Thirty magnets, each 36 mm long, 12.7 mm wide and 3 mm thick, turn with this ring and drive a wheel's aluminium drum with up to 24 Nm either way. Their backs lie at 66.1 mm radius, and they need 0.1 mm for glue. From the ring's middle, the drum's bore is 153 mm up to a step at 17 mm and 154.6 mm beyond it, with a 6 mm key that stands 2.5 mm into the drum from the 153 mm bore. A cover closes each end at 25 mm from the middle. It has a 132.28 mm spigot 5.5 mm long, a 132 x 1.5 mm O-ring, and nine M4 and three M3 screws on a 145 mm circle, each set evenly spaced. Seen from the end with the 154.6 mm bore, one M4 screw lies 19.25° anticlockwise of the key, and one M3 screw 40.75° clockwise. The M4 screws also hold a side plate against each end of the drum. The M6 foot screws of the roller brackets reach into the drum 27 mm to either side of the middle, with their tips at 77.5 mm radius. The yearly need is 200.

The ring carries the magnets' flux as well as the torque, so it is steel: S235, turned from tube. Bore, flanges and waist are cut in one chucking to keep the air gap even.

The bore is 132.4 mm, which leaves the glue gap and guides the spigots. Between the flanges the outside drops to 140 mm. That leaves a 3.8 mm wall; with about 1 T at the magnets, half a magnet's width gives 1 × 6.35 / 3.8 = 1.7 T, just below saturation.

Two flanges, 8 mm wide, take the screws and the drum. They are 153.1 and 154.7 mm across, 0.1 mm tight in their bores, and the larger one stops against the drum's step. The screw holes run past the waist, so one drilling serves both ends. A keyway crosses the flanges. A recess of 134.7 mm, 2.2 mm deep, holds the O-ring in each mouth.

The part in build123d (millimetres):

```python
"""Magnet ring."""

from math import cos, radians, sin
from build123d import *

ROLLERS = 16
BREAK = 0.5  # lead-in chamfers
DRUM_BORE = 153
DRUM_MOUTH = 154.6
SHRINK_FIT = 0.1  # the drum goes on at 150 C, with retaining compound, and the side plates close on its ends
FACE_SCREWS = 9
SCREW_CIRCLE = 145
MOTOR_CLOCK = 45.5  # direction of one M4 screw on the wheel, as DRUM_KEY_AT is the key's; the ring is drawn with its key on X
KEY, DRUM_KEY_AT, KEY_PROUD = 6, 6.5 * 360 / ROLLERS, 2.5  # DIN 6885 keys
STATOR_D = 125
AIR_GAP = 0.6
MAGNET_T = 3
GLUE = 0.1
RING_BORE = STATOR_D + 2 * (AIR_GAP + MAGNET_T + GLUE)
RING_D, RING_HEAD_D, RING_WAIST_D, RING_W, RING_FLANGE = DRUM_BORE + SHRINK_FIT, DRUM_MOUTH + SHRINK_FIT, 140, 50, 8
RING_HEAD_CHAMFER = 1.5  # room for the tips of the foot screws
O_RECESS_D = 134.7
O_RECESS_W = 2.2
O_RECESS_LEAD = 0.3
COVER_SCREWS = 3
COVER_SCREW_AT = 60
FROM_AXIS = (Align.MIN, Align.CENTER)


def polar(r, angle, z=0):
    return Vector(r * cos(radians(angle)), r * sin(radians(angle)), z)


def section(points):
    """Half section of a turned piece: (radius, height) corners."""
    with BuildSketch(Plane.XZ) as half:
        with BuildLine():
            Polyline(*points, close=True)
        make_face()
    return half.sketch


DRUM_STEP = RING_W / 2 - RING_FLANGE
RING_OUTSIDE = [(RING_D / 2 - BREAK, -RING_W / 2), (RING_D / 2, BREAK - RING_W / 2), (RING_D / 2, DRUM_STEP), (RING_HEAD_D / 2, DRUM_STEP), (RING_HEAD_D / 2, RING_W / 2 - RING_HEAD_CHAMFER), (RING_HEAD_D / 2 - RING_HEAD_CHAMFER, RING_W / 2)]
RING_MOUTH = [(O_RECESS_D / 2 + O_RECESS_LEAD, RING_W / 2), (O_RECESS_D / 2, RING_W / 2 - O_RECESS_LEAD), (O_RECESS_D / 2, RING_W / 2 - O_RECESS_W),
              (RING_BORE / 2 + O_RECESS_LEAD, RING_W / 2 - O_RECESS_W), (RING_BORE / 2, RING_W / 2 - O_RECESS_W - O_RECESS_LEAD)]
FACE_SCREW_ANGLES = [360 / FACE_SCREWS * k for k in range(FACE_SCREWS)]
COVER_SCREW_ANGLES = [COVER_SCREW_AT + 360 / COVER_SCREWS * k for k in range(COVER_SCREWS)]
RING_TAPS = [(a + MOTOR_CLOCK - DRUM_KEY_AT, d) for angles, d in ((FACE_SCREW_ANGLES, 4), (COVER_SCREW_ANGLES, 3)) for a in angles]
RING_KEYWAY_R = DRUM_BORE / 2 + KEY_PROUD - KEY

with BuildPart() as ring:
    revolve(section(RING_OUTSIDE + RING_MOUTH + [(r, -z) for r, z in RING_MOUTH[::-1]]), Axis.Z)
    with BuildSketch(Plane.XZ):
        with Locations((RING_WAIST_D / 2, 0)):
            Rectangle(10, RING_W - 2 * RING_FLANGE, align=FROM_AXIS)
    revolve(axis=Axis.Z, mode=Mode.SUBTRACT)
    for angle, thread in RING_TAPS:
        with Locations(polar(SCREW_CIRCLE / 2, angle)):
            Hole(thread / 2)
    with Locations((RING_KEYWAY_R, 0, 0)):
        Box(KEY, KEY, RING_W, align=(*FROM_AXIS, Align.CENTER), mode=Mode.SUBTRACT)

result = ring.part
```
